The rover's solar panel rocks 18° to each side about a level tube, which turns with it. Design this tube; we need two a year.

Places are along the rover, from the middle of its wheelbase. Three fixed plastic bushes, with a 28.6 mm bore, are centred at -528, -60 and 410. Three clamps for 28 mm pipe, each 36 mm wide, join the tube to the panel's ribs at -571, -152 and 453. They must be free to be set along and round the tube at assembly.

The panel weighs 12 kg. Its drive acts on the middle rib, by a pin that sets its force 46 mm off the rib, at -106: with about 920 N in a 15 m/s gust, and never with more than 1,500 N. Stringers between the ribs share that load to some degree. Grit and rain get into the bushes.

The highest bending is at the middle clamp, 92 mm from one bush and 376 mm from the next. The drive's force lies 46 mm nearer to the first bush, which so takes 422 / 468 of it. Taken as a simple span, 920 N gives 920 × 422 / 468 × 92 = 76 N m. Frame pipe of 28 × 1.2 mm then sees 118 MPa; 6063-T6 yields at about 170.

At the drive's full 1,500 N the same sum gives 124 N m and 192 MPa, which is past yield. The tube runs on through the third bush, though. As a beam on three supports it has 27 N m less at the clamp, which leaves 97 N m and about 150 MPa. That is a thin margin. I rely on the stringers to widen it, and it should be tested. A 2 mm wall would be the remedy, at more weight.

There isn't a single hole. The clamps hold by grip, so the ribs can be set freely and no hole weakens the tube where it bends most.

It runs from -600 to 480, 1,080 mm in all, about 10 mm past the outer clamps, with room for end plugs. It is sawn to length and anodised, which gives the bushes a hard surface to run on.

The model, in CadQuery:

```python
"""Tilt tube."""

import cadquery as cq

PIPE_D = 28
PIPE_WALL = 1.2
TILT_FRONT = -600
TILT_REAR = 480

result = (
    cq.Workplane("XZ", origin=(0, TILT_REAR, 0))
    .circle(PIPE_D / 2)
    .circle(PIPE_D / 2 - PIPE_WALL)
    .extrude(TILT_REAR - TILT_FRONT)
)
```
